The arm carries a patient's hand round an upright axis. Take that axis and the table as datum.

At the root it lies on an aluminium hub 58 mm across. The hub will be recessed to your outline, up to 5 mm deep, with its top at 55 mm height. The 15 mm shaft comes up through it, with a 5 mm key reaching 9.5 mm from the axis on the side away from the hand. Three M4 threads lie at 13 mm radius, the first toward the hand. A flat cap 38 mm across clamps down on top.

At the far end it holds a steel ring, 22 mm outside and 9 mm long, whose axis is level, points at the swing axis and is 126 mm up. The ring's inner face is at 145 mm radius.

The grip's frame passes 67 mm above the table out to 116 mm radius. The grip sits 47 mm from the axis at the nearest. It takes 100 N downward, or 128 N sideways. 150 a year, wiped with disinfectant.

A flat bar, cut and bent, does this without a joint between root and ring. I use 5 mm S235, because it welds to the steel ring and fills the hub's recess flush. It is powder-coated after welding, with the ring's inside and the eye's bore, keyway and countersinks masked, as the coat would spoil their fits.

The bar is 22 mm wide, the same as the ring. With 100 N on the grip the upright bends with 100 x 0.1005 = 10 N m, which gives 110 MPa. The sideways push twists it to about 80 MPa in shear. Both leave S235 a fair margin.

From the eye the bar runs level to 78 mm, rises at 11 degrees, then turns upright at 145 mm radius. It stays under the grip's frame all the way. The inner bend radius is 5 mm. The top is cut as a round saddle, so the ring lies in it for welding.

The eye is 37 mm across, bored 15 mm and broached for the key. The screw holes are countersunk, because the cap must lie flat over them.

The model, in CadQuery:

```python
"""Arm."""

import math
import cadquery as cq

CLEAR = {2.5: 2.7, 3: 3.4, 4: 4.5, 5: 5.5}
SINK = 2.24  # countersink of ISO 10642, times the thread
UPPER_BEARING = (15, 24, 5)
SHAFT_D = UPPER_BEARING[0]
KEY = 5
KEYWAY_TO = 9.8
HUB_TOP = 55
BAR_T = 5
BAR_BEND_R = 5
ARM_W = 22
EYE_D = 37
ARM_Z = HUB_TOP - BAR_T
ARM_SCREW_R, KINK_R, KINK, UPRIGHT_R, ROD_Z = 13, 78, 11, 145, 126
ARM_SCREWS = [(ARM_SCREW_R * math.cos(math.radians(a)), ARM_SCREW_R * math.sin(math.radians(a))) for a in (0, 120, 240)]
COLLAR_D = 22
BOSS_L = 9
HORN_DROP = 5
COLLAR_R = UPRIGHT_R + BOSS_L


def keyway(top):
    """The cut of the eye's keyway, on the -x side of the bore."""
    return cq.Workplane("XY").box(KEYWAY_TO, KEY, top, centered=(False, True, False)).translate((-KEYWAY_TO, 0, 0))


def arm_plan(height):
    """The arm's eye and bar from above, drawn up to a height."""
    bar = cq.Workplane("XY").box(COLLAR_R + 1, ARM_W, height, centered=(False, True, False))
    return cq.Workplane("XY").circle(EYE_D / 2).extrude(height).union(bar)


ARM_MID, UPRIGHT_MID = ARM_Z + BAR_T / 2, UPRIGHT_R + BAR_T / 2


def side_line(aside):
    """The corners, in x and z, of the line that runs so far to the left of the bar's middle line."""
    kink = math.radians(KINK)
    x = UPRIGHT_MID - aside
    return [
        (-EYE_D, ARM_MID + aside),  # starts beyond the eye, which trims it
        (KINK_R - aside * math.tan(kink / 2), ARM_MID + aside),
        (x, ARM_MID + (x - KINK_R) * math.tan(kink) + aside / math.cos(kink)),
        (x, ROD_Z - HORN_DROP),
    ]


def bends(line):
    """Selects the edges at the two bends of such a line."""
    first, second = (cq.selectors.NearestToPointSelector((x, 0, z)) for x, z in line[1:3])
    return first + second


inside, outside = side_line(BAR_T / 2), side_line(-BAR_T / 2)

arm = (
    cq.Workplane("XZ", origin=(0, EYE_D / 2, 0))
    .polyline(inside + outside[::-1])
    .close()
    .extrude(EYE_D)
    .edges(bends(inside))
    .fillet(BAR_BEND_R)
    .edges(bends(outside))
    .fillet(BAR_BEND_R + BAR_T)
    .intersect(arm_plan(ROD_Z + ARM_W))
)

# the ring's saddle
arm = arm.cut(cq.Workplane("YZ", origin=(UPRIGHT_R, 0, ROD_Z)).circle(COLLAR_D / 2).extrude(BAR_T))

arm = (
    arm.copyWorkplane(cq.Workplane("XY", origin=(0, 0, HUB_TOP)))
    .pushPoints([(0, 0)])
    .hole(SHAFT_D)
    .pushPoints(ARM_SCREWS)
    .cskHole(CLEAR[4], 2 * SINK * 2, 90)
    .cut(keyway(HUB_TOP))
)

result = arm
```
